Behind a robotic mower's front bezel the camera sits in a small polycarbonate box that is open at the back, and this part closes it for good, against rain and dust that would fog the lens. The box's rim is centred on the lens axis and measures 42 mm in width by 36 mm in height outside, with 4.5 mm corners, and 38 x 32 mm inside; the camera's plug stops 3 mm short of the rim, centred 8 mm under the lens axis, where its lead leaves through a bought grommet made for a 9 mm hole in a 2 mm panel. Nothing loads it but the lead's pull and the mower's shaking, and 20,000 are needed a year.

Since the box is never opened again, screws and a gasket would only add leaks. I weld the cap on ultrasonically, which calls for the same plastic as the box: polycarbonate.

It is a flat plate, 2 mm thick to suit the grommet, with the rim's outline of 42 x 36 mm. A tongue 1.5 mm high stands on its inner face and enters the box with 0.15 mm of play on each side, so the cap can't wander while it is being welded. The tongue is a frame with a 1.2 mm wall, not a solid block. That keeps the plate 2 mm thick where the grommet sits and avoids a thick spot.

If the cap's face met the rim flat on flat, the melt would start unevenly and the weld might leak. So that face has an energy director: a pointed ridge, 0.5 mm high and 0.6 mm wide at its foot, that runs unbroken round the tongue over the middle of the 2 mm wide rim. It melts first and spreads over the rim. The tongue is 1 mm inside the box before the ridge touches, so the ridge comes down in its place.

The 9 mm hole lies 8 mm under the lens axis, straight behind the plug, so the lead leaves without a bend. The mould parts at the face that is welded, and everything draws straight from there.

The part in build123d (millimetres):

```python
"""Camera cap. Welded onto the bezel's rim, in which its tongue locates it."""

import math
from build123d import *

def slope(degrees):
    return math.tan(math.radians(degrees))


def post(x, y, z0, z1, d, draft=1.0):
    """A round boss or core pin, d across at z1, that widens by its draft towards z0."""
    root = d / 2 + abs(z1 - z0) * slope(draft)
    plane = Plane((x, y, z0), x_dir=(1, 0, 0), z_dir=(0, 0, z1 - z0))
    return Solid.make_cone(root, d / 2, abs(z1 - z0), plane) if draft else Solid.make_cylinder(d / 2, abs(z1 - z0), plane)


def rounded(points, radius=0.0):
    """A flat outline through the points (u, v), with round corners; a third number is that corner's own radius."""
    tips, ends, edges = [Vector(p[0], p[1]) for p in points], [], []
    for k, p in enumerate(tips):
        a, b = (tips[k - 1] - p).normalized(), (tips[(k + 1) % len(tips)] - p).normalized()
        r, half = points[k][2] if len(points[k]) > 2 else radius, math.acos(max(a.dot(b), -1)) / 2
        ends.append((p + a * (r / math.tan(half)), p + (a + b).normalized() * (r / math.sin(half) - r), p + b * (r / math.tan(half))) if r else (p,))
    for before, arc in zip(ends[-1:] + ends, ends):
        edges += [Edge.make_line(before[-1], arc[0])] if (before[-1] - arc[0]).length > 1e-6 else []
        edges += [Edge.make_three_point_arc(*arc)] if len(arc) > 1 else []
    return Wire(edges)


def oblong(length, width, radius=0.0):
    return rounded([(a * length / 2, b * width / 2) for a, b in ((-1, -1), (1, -1), (1, 1), (-1, 1))], radius)


def pad(x, y, z0, z1, length, width, radius=0.0, draft=1.0):
    """An oblong block or core, length x width at z1, that widens by its draft towards z0."""
    more = abs(z1 - z0) * slope(draft)
    top = oblong(length, width, radius).moved(Pos(x, y, z1))
    return Solid.extrude(Face(top), (0, 0, z0 - z1)) if not draft else Solid.make_loft([oblong(length + 2 * more, width + 2 * more, radius and radius + more).moved(Pos(x, y, z0)), top], True)


def put(*solids):
    add(list(solids), clean=False)


def cut(*solids):
    add(list(solids), clean=False, mode=Mode.SUBTRACT)


def hole(x, y, z0, z1, d):
    return post(x, y, z0, z1, d, 0)


POD = (42, 36)
POD_WALL = 2
POD_LEAD_Y = -8
GROMMET_D = 9
POD_ROOM = [size - 2 * POD_WALL for size in POD]
RIDGE_H, RIDGE_TIP, RIDGE_LEAN = 0.5, 0.02, 30  # energy director: height, width of its tip, degrees by which each side leans; 0.6 wide at its foot

with BuildPart() as cap:
    put(pad(0, 0, 0, -POD_WALL, *POD, 4.5), pad(0, 0, -1, 1.5, *(size - 0.3 for size in POD_ROOM), 2.4))
    cut(pad(0, 0, 2, 0, *(size - 2.7 for size in POD_ROOM), 1.2), hole(0, POD_LEAD_Y, -POD_WALL - 1, 1, GROMMET_D))
    outer, inner = (pad(0, 0, -0.5, RIDGE_H, *(size - POD_WALL + s * RIDGE_TIP for size in POD), 3.5 + s * RIDGE_TIP / 2, s * RIDGE_LEAN) for s in (1, -1))
    put(outer - inner)  # the ridge that melts first, over the middle of the rim

result = cap.part
```
